Two probes close on a chip from above and below, each pushed by 14 N over 6 mm, and this part guides and stops them. From the point midway between them, each probe is an acetal slide, 6 mm thick in x and 20 wide in y, at y 0; its head must land at z ±47. Pin holders, 20 mm wide, move between them out to z ±32. The cylinders' brackets, 8 mm wide at y −17, seat at z ±46, each with an M3 screw reaching 6 mm further in. A table 12 mm thick, z −21 to −9, has a notch 60.3 wide and 12 deep with M4 threads at y ±24, z −15. A chute brings M3 screws at y ±24, z 5.5 and 25. Up to 40 °C; 20 a year.

A closed frame takes both probes' forces within itself. I mill it from aluminium 6061, 60 x 94 x 12 mm, so its ends are the stops at ±47 and it fits the table's notch with 0.3 mm to spare.

The window is 36 x 70 mm and leaves the open pin holders 3 mm at each end. Bars and legs are 12 mm wide. Each bar is slotted for its slide, 6.05 x 20.15 mm: acetal 20 mm wide grows 0.04 mm from 20 to 40 °C and still runs free. The two 3 mm cheeks beside the slot carry 14 N over 36 mm at only 0.9 MPa.

Seats 1 mm deep and 8.1 mm wide keep the cylinder brackets square, so one M3 screw each is enough. The M4 heads sink into 8 mm counterbores, and the chute's four M3 threads go through the legs. The outer corners are chamfered by 5 mm.

CAD program (CadQuery, mm):

```python
"""Test frame."""

import cadquery as cq

BOTH = (-1, 1)
PITCH = {2: 0.4, 2.5: 0.45, 3: 0.5, 4: 0.7, 5: 0.8, 6: 1, 8: 1.25, 10: 1.5, 16: 2}
TAP_DRILL = {2: 1.6, 2.5: 2.05, 3: 2.5, 4: 3.3, 5: 4.2, 6: 5, 8: 6.8, 10: 8.5, 16: 14}
CLEARANCE = {2: 2.4, 2.5: 2.9, 2.9: 3.2, 3: 3.4, 4: 4.5, 5: 5.5, 6: 6.6, 8: 9, 10: 11}
COUNTERBORE = {2: 4.3, 2.5: 5, 3: 6, 4: 8, 5: 9.5, 6: 11, 8: 14.5, 10: 18}
SPARE_PITCHES = 1.5  # thread beyond a screw's tip
PILOT_PITCHES = 1.6  # tap drill beyond the thread


def size(ends):
    return ends[1] - ends[0]


def middle(ends):
    return (ends[0] + ends[1]) / 2


def tapped(mouth, d, depth):
    """A blind thread with its tap drill running on below it."""
    thread = cq.Workplane("XY", origin=mouth).circle(d / 2).extrude(-depth)
    pilot = cq.Workplane("XY", origin=mouth).circle(TAP_DRILL[d] / 2).extrude(-(depth + PILOT_PITCHES * PITCH[d]))
    return thread.union(pilot)


FRAME_T, FRAME_W, FRAME_H, FRAME_CHAMFER, WINDOW_W, WINDOW_H, WINDOW_R = 12, 60, 94, 5, 36, 70, 5
FRAME_SCREW_D, FRAME_SCREW_L, FRAME_SCREW_GRIP = 4, 16, 7.5
FRAME_SCREW_AT = [(j * 24, -15) for j in BOTH]
CHUTE_SCREW_D = 3
CHUTE_SCREW_AT = [(j * 24, z) for j in BOTH for z in (5.5, 25)]
QUILL_W = 20
QUILL_T = 6
QUILL_R = 2
QUILL_PLAY = 0.05
QUILL_SIDE_PLAY = 0.15  # across its width the acetal slide has room to grow when warm
ANGLE_Y = (-21, -13)
ANGLE_Z = FRAME_H / 2 - 1
ANGLE_SCREW_D, ANGLE_SCREW_L, ANGLE_SCREW_GRIP = 3, 25, 19

frame = cq.Workplane("XY").box(FRAME_T, FRAME_W, FRAME_H).edges("|X").chamfer(FRAME_CHAMFER)

window = cq.Workplane("XY").box(2 * FRAME_T, WINDOW_W, WINDOW_H).edges("|X").fillet(WINDOW_R)
quill_way = (
    cq.Workplane("XY")
    .box(QUILL_T + QUILL_PLAY, QUILL_W + QUILL_SIDE_PLAY, FRAME_H)
    .edges("|Z")
    .fillet(QUILL_R - 0.4)
)
frame = frame.cut(window).cut(quill_way)

for end in BOTH:  # seats that clock the cylinder brackets
    seat = (
        cq.Workplane("XY")
        .box(FRAME_T, size(ANGLE_Y) + 0.1, 2 * (FRAME_H / 2 - ANGLE_Z))
        .translate((0, middle(ANGLE_Y), end * FRAME_H / 2))
    )
    frame = frame.cut(seat)

# counterbored clearance holes for the frame screws
head_seats = cq.Workplane("YZ", origin=(FRAME_SCREW_GRIP - FRAME_T / 2, 0, 0)).pushPoints(FRAME_SCREW_AT)
frame = frame.cut(head_seats.circle(CLEARANCE[FRAME_SCREW_D] / 2).extrude(-FRAME_SCREW_L))
frame = frame.cut(head_seats.circle(COUNTERBORE[FRAME_SCREW_D] / 2).extrude(FRAME_T))

# through threads for the chute screws
frame = frame.cut(
    cq.Workplane("YZ").pushPoints(CHUTE_SCREW_AT).circle(CHUTE_SCREW_D / 2).extrude(FRAME_T, both=True)
)

# blind threads for the bracket screws, top and bottom
angle_thread = tapped(
    (0, middle(ANGLE_Y), ANGLE_Z),
    ANGLE_SCREW_D,
    ANGLE_SCREW_L - ANGLE_SCREW_GRIP + SPARE_PITCHES * PITCH[ANGLE_SCREW_D],
)
frame = frame.cut(angle_thread).cut(angle_thread.mirror("XY"))

result = frame
```
